A 2.2 kg drone lands on sand, rock and boat decks on four thin legs. Each leg needs an end that grips and softens the blow.

- The leg is an aluminium tube, 8 mm outside and 6 mm inside, leaning 30 degrees from upright.
- A hard landing puts 200 N on one leg.
- The tube's cut end must not work through to the ground.
- The part must stay on in mud and surf, yet a user should be able to replace it by hand.
- Sea water, sun, 0 to 50 °C.
- 12,000 a year.

Because the leg leans, the foot meets the ground on the edge of its sole. That edge is rounded at 1 mm so that it does not tear, and 3 mm of solid rubber lies under the tube's cut end.

The foot holds by its own stretch. Its hole is 7.5 mm for an 8 mm tube and 14 mm deep, which gives a long grip without glue. The wall round it is 1.75 mm, for 11 mm outside and 17 mm overall. The upper rim is rounded at 0.6 mm.

EPDM stands up to sun and salt water. The foot is pressed in a mould with a plain core pin for the hole. There are no undercuts, so it strips straight off the pin.

CAD program (FreeCAD, mm):

```python
"""Foot."""

import FreeCAD as App
import Part
from FreeCAD import Vector

LEG_D = 8
FOOT_D, FOOT_H, FOOT_SOLE, FOOT_EDGE, FOOT_GRIP = 11, 17, 3, 1, 0.5

foot = Part.makeCylinder(FOOT_D / 2, FOOT_H)
foot = foot.makeFillet(FOOT_EDGE, [e for e in foot.Edges if abs(e.CenterOfMass.z) < 1e-3])
foot = foot.makeFillet(0.6, [e for e in foot.Edges if abs(e.CenterOfMass.z - FOOT_H) < 1e-3])
foot = foot.cut(
    Part.makeCylinder((LEG_D - FOOT_GRIP) / 2, FOOT_H - FOOT_SOLE, Vector(0, 0, FOOT_SOLE))
)

result = foot
Part.show(result)
```
